Two small radars look backward from the tail plate of a spraying drone, and this part shields them from spray, sun and washing without blocking their view. Measured from the plate's centre line and lower edge, the plate is 352 mm wide and, beside a narrow tab for a latch on the centre line, 154 mm high, its upper corners cut from 106 mm up at the sides to 154 mm up at 154 mm off centre. The radars are centred 80 mm to either side and 72 mm up; each is 56 mm wide, 50 mm high and 20 mm deep, with 4 mm thick ears that make it 74 mm high. M4 threads in the plate lie at ±60 mm, 18 mm up, and ±125 mm, 134 mm up. On each stands an aluminium spacer, 10 mm across and 30 mm long, on which the cover's floor bears under its screw. A notch in the plate's lower edge, on the centre line, 26 mm wide at its foot and 4 mm high, lets water out of the cover. A latch knob on the centre line begins 161 mm up and must stay free to grip. We need 1,500 a year.

The radars look straight through this part, so it has to be a plastic without metal or conductive filler, and it has to stand sun. I choose ASA, injection moulded as one open tray with an even 2.5 mm wall.

The rim follows the plate's outline, so its top edge ends 154 mm up, 7 mm below the latch knob. Inside it is 30 mm deep. That leaves 10 mm in front of the 20 mm radars, enough that a knock on the wall doesn't reach them.

The sides lean in by 6°, so the tray leaves a plain two-part mould easily. The outline's corners are rounded to 12 mm, and the inner edge round the floor has a 1.25 mm radius, half the wall. Four 4.5 mm holes match the M4 threads. They lie along the mould's opening direction and need no drilling.

The model, in CadQuery:

```python
"""Tail cover. Radome over the two rear radars.

The open rim lies against the plate at z = 0; x is measured from the centre line, and the plate's lower edge is at y = 534.
"""

from math import radians, tan
import cadquery as cq

Z = cq.Vector(0, 0, 1)
SIDES = (1, -1)
WALL = 2.5  # moulded covers
ROOT_R = WALL / 2  # inside corners of mouldings
CLEAR = {3: 3.4, 4: 4.5, 5: 5.5, 6: 6.6}
TAIL_SIDE = 176
TAIL_LOW = 536
TAIL_TOP = 688
TAIL_SCREWS = [(s * x, z) for s in SIDES for x, z in ((60, 552), (125, 668))]
TAIL_DEEP = 30


def slope(angle):
    return tan(radians(angle))


def outline(points, corner):
    return cq.Sketch().polygon([*points, points[0]]).vertices().fillet(corner)


def both_sides(half):
    """The outline of which these points are the right half."""
    return [*half, *((-u, v) for u, v in reversed(half))]


def drafted(points, height, draft, corner):
    """A polygon raised from the plane, its sides leaning in by the draft."""
    shift, far = height * slope(draft), []
    corners = [cq.Vector(*p) for p in points]
    for k, p in enumerate(corners):
        a = (p - corners[k - 1]).normalized()
        b = (corners[(k + 1) % len(corners)] - p).normalized()
        q = p + Z.cross(a + b) * (shift / (1 + a.dot(b)))
        far.append((q.x, q.y))
    top = outline(far, corner - shift).moved(cq.Location(cq.Vector(0, 0, height)))
    return cq.Workplane("XY").placeSketch(outline(points, corner), top).loft(ruled=True)


def rim(inset):
    return both_sides([(TAIL_SIDE - inset, TAIL_LOW - 2 + inset), (TAIL_SIDE - inset, 640 - 0.2 * inset), (154 - 0.6 * inset, TAIL_TOP - inset)])


cavity = drafted(rim(WALL), TAIL_DEEP, 6, 12 - WALL).faces(">Z").edges().fillet(ROOT_R)
screw_holes = (
    cq.Workplane("XY", origin=(0, 0, TAIL_DEEP))
    .pushPoints(TAIL_SCREWS)
    .circle(CLEAR[4] / 2)
    .extrude(WALL)
)
cover = drafted(rim(0), TAIL_DEEP + WALL, 6, 12).cut(cavity).cut(screw_holes)

result = cover
```
